- Holds and seals the lead where it leaves a steering servo's body, so that a tug doesn't reach the solder joints.
- Datum: outer face of the body's end wall, at the lead's centre.
- Wall: 1.15 mm from its outermost to its innermost face, with an opening 5.9 mm wide and 3 mm high. It is split between case and bottom cover, which close on the part from above and below. The case's wall is 1.1 mm thick, from the datum inward; the cover's is 1 mm, set back 0.15 mm from the datum.
- Lead: a flat ribbon of three wires, 1.4 mm each, threaded through before soldering.
- Room inside: 2.35 mm from the datum to the circuit board's edge, 1.8 mm above and 2 mm below the centre, and 4.4 mm to each side of it, where the cover's locating lips stand.
- Room outside: 5 mm, within which the lead starts its bend. The part has to give when the servo is pushed through a tight chassis opening.
- Grit, vibration, some oil.
- 20,000 needed yearly.

The body closes on this part in two halves, so the clamping comes free if the part is soft and slightly too big. I mould it in NBR, which also stands oil.

The neck is 6.2 x 3.4 mm in an opening of 5.9 x 3 mm. The slot for the ribbon is 4.25 x 1.45 mm, so the 0.4 mm lost in height goes almost entirely into gripping the wires, and the same squeeze closes the gap to grit.

A flange on each side of the wall, 1 mm thick and 8 mm wide, stops the part from being pulled out or pushed in. The inner one ends 2.15 mm from the datum, just clear of the board.

Outside, a sleeve 3 mm long carries on round the ribbon, so the wires don't bend over a hard edge. It ends 4 mm from the wall, inside the 5 mm allowed, and folds when the servo is fitted.

The part in CadQuery (millimetres):

```python
"""Strain relief. The neck lies in the notches of case and cover, with a flange on each side of the wall; the origin is on the wall's outer face"""

import cadquery as cq

CASE_L = 39.3
DRAFT = 1
LEAD_IN = 0.3
PLAY = 0.05
TRAY_L = 37
WIRE = 1.4
NECK_W, NECK_H = 6.2, 3.4  # strain relief
FLANGE_W, FLANGE_T, SLEEVE_L, SLEEVE_R = 8, 1, 3, 1

wall = (CASE_L - TRAY_L) / 2

neck = cq.Workplane("XY").box(wall, NECK_W, NECK_H, centered=(False, True, True))
flanges = (
    cq.Workplane("XY")
    .pushPoints([(-FLANGE_T / 2, 0), (wall + FLANGE_T / 2, 0)])
    .rect(FLANGE_T, FLANGE_W)
    .extrude(NECK_H / 2, both=True)
    .edges("|Z")
    .fillet(LEAD_IN)
)

sleeve_profile = (
    cq.Sketch().rect(NECK_H - 2 * PLAY, NECK_W).vertices().fillet(SLEEVE_R)
)
sleeve = (
    cq.Workplane("ZY")
    .workplane(offset=FLANGE_T)
    .placeSketch(sleeve_profile)
    .extrude(SLEEVE_L, taper=DRAFT)
)

wire_slot = (
    cq.Workplane("YZ")
    .slot2D(3 * WIRE + PLAY, WIRE + PLAY)
    .extrude(FLANGE_T + SLEEVE_L, both=True)
)

result = neck.union(flanges).union(sleeve).cut(wire_slot)
```
